- First bone of a robot hand's thumb. It holds the servo that bends it, and carries the thumb's tip.
- Datum: bending axis along y at the origin; the bone points toward -z.
- Servo: a box of 12 × 15.5 × 32 mm, lying from z = 6 to -26 and y = -6 to 9.5. Its output leaves at the origin toward +y.
- The thumb's base holds the bone between cheeks at y = -10.3 and y = 12. A fixed 3 mm steel pivot stands out of the first cheek to y = -7.
- Tip joint at z = -54: a 2 mm steel pin, fixed in the tip's two cheeks, which are 8.4 mm apart and sweep up to 8.8 mm from the pin.
- A steel link from the thumb's base to the tip passes the bone's +y side, from y = 10.5 to 11.7. Its pin in the base ends at y = 10.2.
- Torque: 0.6 N m in use, 1.2 N m at peak.
- Handles wet glasses.
- One in each hand, so 100 a year.

The servo takes up most of the bone, so the bone is a rounded case round it: 20 mm wide and up to 24 mm deep, which leaves nearly 6 mm of wall on either side where it is deepest. At the bending axis 4.2 mm is left, and at the pocket's two corners in the rounded end only 1.7 mm. Toward the pocket's mouth the bone's rounding thins the walls further, and at those two corners they run out to nothing at about y = 9.5, level with the servo's outer face. The bone is sintered PA12, painted; that sharp edge must be rubbed blunt first.

The pocket is open toward +y, so the servo drops in with its output on the axis. It has 0.35 mm to spare across and along, for glue. Its floor is 4 mm thick and has a 3.2 mm hole in which the steel pivot runs, so the bone is held at both ends of its axis.

The bone doesn't keep water off the servo: its outer face and output lie bare in the open pocket, and the pivot's hole lets water through the floor to its back. A lid would have only 0.7 mm between the servo and the end of the base's pin, and would still need a hole for the output. So, for wet glasses, the designer who chooses the servo is asked for a splash-proof one (IPX4) in the same box, sealed at its case, its output and its lead. The pocket takes it unchanged, and the glue is laid to close the gap all round it.

Toward the tip both sides are cut away, leaving a tongue 7.8 mm wide between the tip's cheeks, 0.3 mm clear on each side. The cut has a radius of 9.4 mm, 0.6 mm more than the cheeks sweep. The pin runs in a 2.2 mm hole.

Front and back are alike to within 0.5 mm, so the same bone fits both hands.

The model, in FreeCAD:

```python
"""Metacarpal."""

import math

import FreeCAD as App
import Part
from FreeCAD import Vector

PRINTED_SLIP = 0.35
PIN_HOLE = 2.2
METACARPAL = 54


def spline(points, start, end):
    """A cubic spline through points at parameters 0, 1, 2..., with start and end as its end derivatives."""
    last = len(points) - 1
    slopes, weights = [start], [0]
    for i in range(1, last):
        weight = 1 / (4 - weights[-1])
        slopes.append(((points[i + 1] - points[i - 1]) * 3 - slopes[-1]) * weight)
        weights.append(weight)
    slopes.append(end)
    for i in range(last - 1, 0, -1):
        slopes[i] = slopes[i] - slopes[i + 1] * weights[i]
    inner = [points[i] * 2 - points[i + 1] + (slopes[i] * 2 + slopes[i + 1]) * (1 / 3) for i in range(1, last)]
    poles = [points[0], points[0] + start * (1 / 3), *inner, points[-1] - end * (1 / 3), points[-1]]
    curve = Part.BSplineCurve()
    curve.buildFromPolesMultsKnots(poles, [4] + [1] * (last - 1) + [4], [float(k) for k in range(last + 1)], False, 3)
    return curve.toShape()


def section(x, y0, y1, z0, z1, n, mid):
    """The outline at x along the bone: y0 to y1 wide at height mid, z0 to z1 high. n: 2 an ellipse, 6 nearly square.
    The bone lies along Z, with its height along X."""
    y, half, edges = (y0 + y1) / 2, (y1 - y0) / 2, []
    for high in (z1 - mid, z0 - mid):
        turns = [k * math.pi / 400 for k in range(401)]
        rise = [abs(math.sin(t)) ** (2 / n) if 0 < k < 400 else 0 for k, t in enumerate(turns)]
        fine = [(y + half * math.copysign(abs(math.cos(t)) ** (2 / n), math.cos(t)), mid + high * r) for t, r in zip(turns, rise)]
        run = [0]
        for a, b in zip(fine, fine[1:]):
            run.append(run[-1] + math.dist(a, b))
        spots = [fine[0]]
        for k in range(1, 12):
            s = run[-1] * k / 12
            i = max(j for j, length in enumerate(run) if length <= s)
            t = (s - run[i]) / (run[i + 1] - run[i])
            spots.append([a + (b - a) * t for a, b in zip(fine[i], fine[i + 1])])
        spots.append(fine[-1])
        way = Vector(math.copysign(run[-1] / 12, high), 0, 0)
        edges.append(spline([Vector(v, -u, x) for u, v in spots], way, way * -1))
    return Part.Wire(edges)


def rounded(row, depth):
    """Rows that close an end over depth, as a barrel."""
    x, y0, y1, z0, z1, n, mid = row
    y, out = (y0 + y1) / 2, []
    for f in (0.12, 0.2, 0.3, 0.4, 0.5, 0.6, 0.7, 0.8, 0.87, 0.93, 0.97, 0.99, 1):
        across = 1 - 0.1 * (1 - f) ** 2
        out.append((x + depth * (1 - math.sqrt(1 - f * f)), y + (y0 - y) * across, y + (y1 - y) * across, mid + (z0 - mid) * f, mid + (z1 - mid) * f, n, mid))
    return out


def even(rows):
    """Rows at even steps, on curves that pass through the given ones and never overshoot them."""
    steps = [math.hypot(b[0] - a[0], max(abs(v - u) for u, v in zip(a[1:5], b[1:5]))) for a, b in zip(rows, rows[1:])]
    rates = [[(v - u) / h for u, v in zip(a, b)] for a, b, h in zip(rows, rows[1:], steps)]
    slopes = [rates[0], *([2 * p * q / (p + q) if p * q > 0 else 0 for p, q in zip(a, b)] for a, b in zip(rates, rates[1:])), rates[-1]]
    out, count = [], min(max(round(sum(steps) / 12), 20), 48)
    for i in range(count):
        s, k = i * sum(steps) / (count - 1), 0
        while k < len(steps) - 1 and s > steps[k]:
            s, k = s - steps[k], k + 1
        t, h = s / steps[k], steps[k]
        out.append([(1 + 2 * t) * (1 - t) ** 2 * a + t * (1 - t) ** 2 * h * p + t * t * (3 - 2 * t) * b + t * t * (t - 1) * h * q for a, b, p, q in zip(rows[k], rows[k + 1], slopes[k], slopes[k + 1])])
    return out


def body(rows, start, end):
    """A smooth solid through rows. start, end: the depth over which that end is rounded."""
    rows = rounded(rows[0], start) + rows[1:-1] + rounded(rows[-1], -end)[::-1]
    return Part.makeLoft([section(*r) for r in even(rows)], True, False, False, 8)


POCKET_GAP = PRINTED_SLIP / 2  # for the glue round an actuator or servo in its printed pocket
PIVOT = 3
METACARPAL_ROWS = [(-METACARPAL - 6, -8.5, 8.5, -6, 6, 4, 0), (-46, -9, 9, -9, 9.5, 3.5, 0), (-30, -10, 10, -11, 11, 4, 0), (-12, -10, 10, -12, 12, 4, 0), (10.4, -10, 10, -10.4, 10.4, 5, 0)]


def make_metacarpal():
    part = body(METACARPAL_ROWS, 6, 10.4)
    part = part.cut(Part.makeBox(12 + 2 * POCKET_GAP, 18, 32 + 2 * POCKET_GAP, Vector(-6 - POCKET_GAP, -6, -26 - POCKET_GAP)))
    for y in (3.9, -12):  # room for the tip's cheeks
        fork = Part.makeCylinder(9.4, 8.1, Vector(0, y, -METACARPAL), Vector(0, 1, 0))
        fork = fork.fuse(Part.makeBox(28, 8.1, 70 - METACARPAL + 8, Vector(-14, y, -70))).removeSplitter()
        part = part.cut(fork)
    part = part.cut(Part.makeCylinder(PIN_HOLE / 2, 24, Vector(0, -12, -METACARPAL), Vector(0, 1, 0)))
    part = part.cut(Part.makeCylinder((PIVOT + 0.2) / 2, 6, Vector(0, -12, 0), Vector(0, 1, 0)))
    return part


result = make_metacarpal()
Part.show(result)
```
